Each slot in a motor's stator core needs insulation between its windings and the iron. The motor runs from a 460 V drive.

- The core is 203 mm long, with twelve teeth 30 degrees apart. Each tooth is 10.5 mm wide with parallel sides from 36.2 to 57.7 mm radius.
- The slot lies between two teeth. It narrows at the bore to a 3.6 mm mouth between the tooth tips, through which a needle lays the wire; the mouth must stay open.
- At each end, a moulded insulator has a rebate 2.8 mm deep round the slot.
- Along any surface, wire must stay at least 2.5 mm from bare iron at the ends.
- Copper takes priority: use as little of the slot as possible.
- The windings are switched off at 145 °C and are impregnated after winding.

Quantity: 36,000 a year.

To leave the slot to the copper, the liner is film only 0.25 mm thick. PET film is tough enough for wire to be pulled across it, cuts on a cheap steel-rule die and takes a hot crease. Plain PET is usually held to about 130 °C, so the grade has to pass a heat-ageing test for a 145 °C winding.

The film is folded to the slot's own outline, with 0.5 mm inside bends, so it lies against the iron and springs into place. Its two edges turn in under the tooth tips as lips and end just short of the mouth. They cover the iron there without narrowing the needle's way.

It is 208.4 mm long, so a cuff of 2.7 mm stands out at each end and fits the insulator's rebate. With the film's thickness, the path from wire to iron is 2.95 mm while the liner sits centred, and 2.85 mm when it has slid to one end.

A 208 mm liner could miss the 2.5 mm. The rebates would leave it 0.3 mm free at each end: slid against one of them, it has a cuff of only 2.2 mm at the other end, and the path there is 2.45 mm. Ordinary PET film also shrinks by about 1% at 150 °C, which would take 2 mm off the 208.4 mm and leave a path of about 1.9 mm at each end. So the film is pre-shrunk at the heat of the impregnation's cure before it is cut. The core and both rebates have room for 208.6 mm and no more, so the length must be held to 0.15 mm either way: the pre-shrunk film is slit to that width, and the die cuts only the other two edges. The shortest liner then keeps 2.7 mm, which leaves 0.2 mm for the last of the shrinkage.

The model, in build123d:

```python
"""Slot liner."""

import math
from build123d import *

SLOTS = 12
LAMINATION_T, LAMINATIONS = 0.35, 580
STACK_L = LAMINATION_T * LAMINATIONS
STATOR_BORE = 67
TOOTH_HALF, TOOTH_ROOT, SLOT_BOTTOM = 5.25, 36.2, 57.7
SLOT_MOUTH, SHOE_TIP = 3.6, 34.7
LINER_T, LINER_BEND, LINER_LIP, LINER_CUFF = 0.25, 0.5, 2.3, 2.7  # creepage from wire to iron: 2.75 at the lips, 2.85 at a cuff with the liner slid to the other end
LINER_L = STACK_L + 2 * LINER_CUFF  # held to 0.15 either way, in pre-shrunk film


def polar(radius, degrees):
    return radius * math.cos(math.radians(degrees)), radius * math.sin(math.radians(degrees))


def profile(corners, plane=Plane.XY):
    """A face through corners (x, y) or (x, y, radius)."""
    points, runs = [Vector(c[0], c[1]) for c in corners], []
    for k, here in enumerate(points):
        radius = corners[k][2] if len(corners[k]) > 2 else 0
        back, on = (points[k - 1] - here).normalized(), (points[(k + 1) % len(points)] - here).normalized()
        half = math.radians(back.get_angle(on)) / 2
        reach, sag = radius / math.tan(half), radius / math.sin(half) - radius
        runs.append([here + back * reach, here + (back + on).normalized() * sag, here + on * reach] if radius else [here])
    edges = []
    for run, following in zip(runs, runs[1:] + runs[:1]):
        edges += [Edge.make_three_point_arc(*run)] if len(run) > 1 else []
        edges.append(Edge.make_line(run[-1], following[0]))
    return plane * Face(Wire(edges))


HALF_SLOT = 180 / SLOTS


def beside_tooth(u, v):
    """A point u along a tooth and v beside it, in the frame whose x runs up the middle of the next slot."""
    c, s = polar(1, HALF_SLOT)
    return u * c + v * s, v * c - u * s


def slot_corners(grow=0):
    radius = LINER_BEND + LINER_T
    side = [(STATOR_BORE / 2 - 1, -SLOT_MOUTH / 2, 0), (SHOE_TIP - grow, -SLOT_MOUTH / 2, 0), (*beside_tooth(TOOTH_ROOT - grow, TOOTH_HALF - grow), radius),
            (*beside_tooth(SLOT_BOTTOM + grow, TOOTH_HALF - grow), radius)]
    return side + [((SLOT_BOTTOM + grow) / polar(1, HALF_SLOT)[0], 0, radius)] + [(x, -y, r) for x, y, r in side[::-1]]


def liner_line():
    """The outer face of a slot liner, corner by corner from lip to lip."""
    corners = [Vector(x, y) for x, y, _ in slot_corners()[1:-1]]
    lips = [root + (tip - root).normalized() * (LINER_LIP + 0.5) for tip, root in (corners[:2], corners[:-3:-1])]
    return [lips[0], *corners[1:-1], lips[1]]


line = liner_line()
normals = [Vector(0, 0, 1).cross(b - a).normalized() for a, b in zip(line, line[1:])]
inner = [p + (m + n) * (LINER_T / (1 + m.dot(n))) for p, m, n in zip(line, normals[:1] + normals, normals + normals[-1:])]
bent = [0, *[1] * (len(line) - 2), 0]
corners = [(p.X, p.Y, b * (LINER_BEND + LINER_T)) for p, b in zip(line, bent)] + [(p.X, p.Y, b * LINER_BEND) for p, b in zip(inner[::-1], bent)]
with BuildPart() as liner:
    extrude(profile(corners), amount=LINER_L, dir=(0, 0, 1))

result = liner.part
```
